Hold a 42.3 mm square stepper, 40 mm long with a 14 mm brake on its back, on a vertical aluminium plate. The motor's axis is square to the plate and its shaft points away from it. The mounting flange lies 49 mm from the plate, so the brake dips 5 mm into a 46 mm hole there. Motor interface: 22 mm pilot, four M3 threads on a 31 mm square. The driven pulley's axis is 72.9 mm away; call that direction x. The plate has two M4 threads, 35 mm either side of the motor's axis and square to x. The belt's middle runs 59.5 mm from the plate and pulls the shaft along x with up to 100 N. Its tension must be adjustable. The motor's plugs leave along x, away from the pulley, and everything within 45 mm of the pulley's axis is taken. Dry, indoors, 300 pieces yearly.

The pull acts almost 60 mm above the plate, so the bracket has to be stiff along x. A hat bent from 1.9 mm steel does this: its two legs are 46 mm wide and lie parallel to the pull, so they are loaded in their own plane. Steel DC01 is three times as stiff as aluminium, folds easily and only needs zinc plating. Laser cutting and four bends suit 300 a year.

The legs stand 47 mm apart, which leaves 2.3 mm beside the motor, and the hat is open along x for the plugs. The top has a 22.2 mm pilot hole and four 3.4 mm screw holes.

Each foot has one slot, 9 × 4.5 mm, along x. The motor can slide 5 mm in all, to slip the belt on and then tension it. The pull's moment is 100 × 59.5 = 6 N m. Over the 23 mm from the screws to the feet's edge, that is about 130 N a screw, easy for M4.

The model, in build123d:

```python
"""Motor bracket."""

from build123d import *

CLEARANCE = {2: 2.4, 2.5: 2.9, 3: 3.4, 4: 4.5, 5: 5.5}  # ISO 273 medium
THICK = 1.9
NEMA17_HOLES = 31
MOTOR_PILOT_D = 22
BRACKET_H, BRACKET_W, BRACKET_INSIDE, BRACKET_SPAN, BRACKET_BEND = 49, 46, 47, 84, 2
BRACKET_SCREW, BRACKET_SLOT = 35, 9
CUT = Mode.SUBTRACT


def square(side):
    return [(x, y) for x in (-side / 2, side / 2) for y in (-side / 2, side / 2)]


def outline(*corners):
    """A closed outline through corners (x, y). A third size is a chamfer there, or, if negative, a radius."""
    with BuildSketch(mode=Mode.PRIVATE) as sketch:
        with BuildLine():
            Polyline(*[corner[:2] for corner in corners], close=True)
        make_face()
        for x, y, size in (corner for corner in corners if len(corner) == 3):
            vertex = sketch.vertices().sort_by_distance((x, y, 0))[0]
            if size > 0:
                chamfer(vertex, size)
            else:
                fillet(vertex, -size)
    return sketch.sketch


def pad(sketch, z0, z1, mode=Mode.ADD):
    """Extrudes the sketch from z0 to z1."""
    extrude(Pos(0, 0, z0) * sketch, z1 - z0, dir=(0, 0, 1), mode=mode)


def motor_face_holes(hole_pitch):
    """The pilot bore and four screw holes of a NEMA flange."""
    with BuildSketch(mode=Mode.PRIVATE) as holes:
        Circle(MOTOR_PILOT_D / 2 + 0.1)
        with Locations(*square(hole_pitch)):
            Circle(CLEARANCE[3] / 2)
    return holes.sketch


leg, end, inner, outer = BRACKET_INSIDE / 2, BRACKET_SPAN / 2, -BRACKET_BEND, -BRACKET_BEND - THICK
half = [(leg, BRACKET_H, inner), (leg, 0, outer), (end, 0), (end, THICK), (leg + THICK, THICK, inner), (leg + THICK, BRACKET_H + THICK, outer)]
with BuildPart() as bracket:
    extrude(Plane.YZ * outline(*half, *[(-y, *rest) for y, *rest in half[::-1]]), BRACKET_W / 2, both=True)
    pad(motor_face_holes(NEMA17_HOLES), BRACKET_H, BRACKET_H + THICK, CUT)
    with BuildSketch():
        with Locations((0, -BRACKET_SCREW), (0, BRACKET_SCREW)):
            SlotOverall(BRACKET_SLOT, CLEARANCE[4])  # sets the belt's tension
    extrude(amount=THICK, mode=CUT)

result = bracket.part
```
